A robot's computer, radio and inertial sensor need a place in its cab, standing upright on the deck behind a display.

Datum: deck's top z = 0; the units' mounting plane y = 0, aft positive; x = 0 in the middle.

- Computer: 110 wide, 84 high, 30 mm deep, 330 g; M3 threads in its back at ±43 and ±29 mm from its centre.
- Two modules: 44 wide, 30 high, 14 mm deep, 25 g each; two M3 threads, 30 mm apart across.
- All units stand on the aft side.
- The deck offers two M4 threads at x = ±64, y = 24, reached from above with the units in place.
- Free room: 35 mm ahead of the plane and 45 mm behind it. Only 5 mm is free ahead in the lowest 6 mm, where a tongue of the robot's nose is screwed to the deck.
- The robot shakes on sills; the space is dry.
- 30 a year.

All three units can share one upright wall, so a single fold does the job: a plate 150 mm wide and 170 mm high, with a foot that reaches 36 mm aft. The foot lies under the units and stays within the 45 mm allowed. Ahead of the plane, the sheet takes 3 mm, which clears the nose's tongue; the heads of the units' screws reach 6 mm, but the lowest sit at z = 46, well above the tongue.

The computer, the heaviest unit, sits low with its centre at z = 75. The modules are side by side above it at z = 145, x = ±38, which leaves 13 mm between them and the computer. Eight 3.4 mm holes take M3 screws from the front.

The foot's 4.5 mm holes at x = ±64 lie outside the 110 mm computer and aft of the modules, so a key reaches the screws from above.

I use 3 mm 5052 sheet, which folds without cracking and is stiff for a load of 380 g. It is laser-cut, folded and tumbled; in a dry space it needs no coating.

The part in build123d (millimetres):

```python
"""Computer bracket."""

import math
from build123d import *

SIDES = (-1, 1)
CLEAR = {3: 3.4, 4: 4.5, 5: 5.5, 6: 6.6, 8: 9}  # clearance holes


def corners(x, y):
    return [(i * x, j * y) for i in SIDES for j in SIDES]


def spread(at, points):
    return [(at[0] + x, at[1] + y) for x, y in points]


SHEET, BEND_R = 3, 4
BRACKET_W = 150
BRACKET_H = 170
BRACKET_FOOT = 36
BRACKET_EARS = [(-64, 24), (64, 24)]
COMPUTER_AT, COMPUTER_HOLES, MODULES_AT, MODULE_HOLES = (0, 75), corners(43, 29), [(-38, 145), (38, 145)], [(-15, 0), (15, 0)]


def rounded_path(points, radius):
    """A wire through points, with each corner rounded."""
    points, edges = [Vector(p) for p in points], []
    start = points[0]
    for before, here, after in zip(points, points[1:], points[2:]):
        a, b = (here - before).normalized(), (after - here).normalized()
        run = radius * math.tan(math.radians(a.get_angle(b)) / 2)
        edges += [Edge.make_line(start, here - a * run), Edge.make_tangent_arc(here - a * run, a, start := here + b * run)]
    return Wire([*edges, Edge.make_line(start, points[-1])])


def bent_section(*points):
    """The section of a folded sheet, from the corners of its middle line."""
    middle, rims = rounded_path(points, BEND_R + SHEET / 2).edges(), []
    for side in SIDES:
        for edge in middle:
            a, b, c = (edge @ t + Vector(0, 0, side * SHEET / 2).cross(edge % t) for t in (0, 0.5, 1))
            rims.append(Edge.make_line(a, c) if edge.geom_type == GeomType.LINE else Edge.make_three_point_arc(a, b, c))
    count = len(middle)
    return Face(Wire([*rims, Edge.make_line(rims[0] @ 0, rims[count] @ 0), Edge.make_line(rims[count - 1] @ 1, rims[-1] @ 1)]))


with BuildPart() as bracket:
    extrude(Plane.YZ * bent_section((-SHEET / 2, BRACKET_H), (-SHEET / 2, SHEET / 2), (BRACKET_FOOT, SHEET / 2)), BRACKET_W / 2, both=True)
    with Locations(*[(*p, SHEET) for p in BRACKET_EARS]):
        Hole(CLEAR[4] / 2, SHEET)
    with BuildSketch(Plane.XZ):
        with Locations(*spread(COMPUTER_AT, COMPUTER_HOLES), *[p for at in MODULES_AT for p in spread(at, MODULE_HOLES)]):
            Circle(CLEAR[3] / 2)
    extrude(amount=SHEET, mode=Mode.SUBTRACT)

result = bracket.part
```
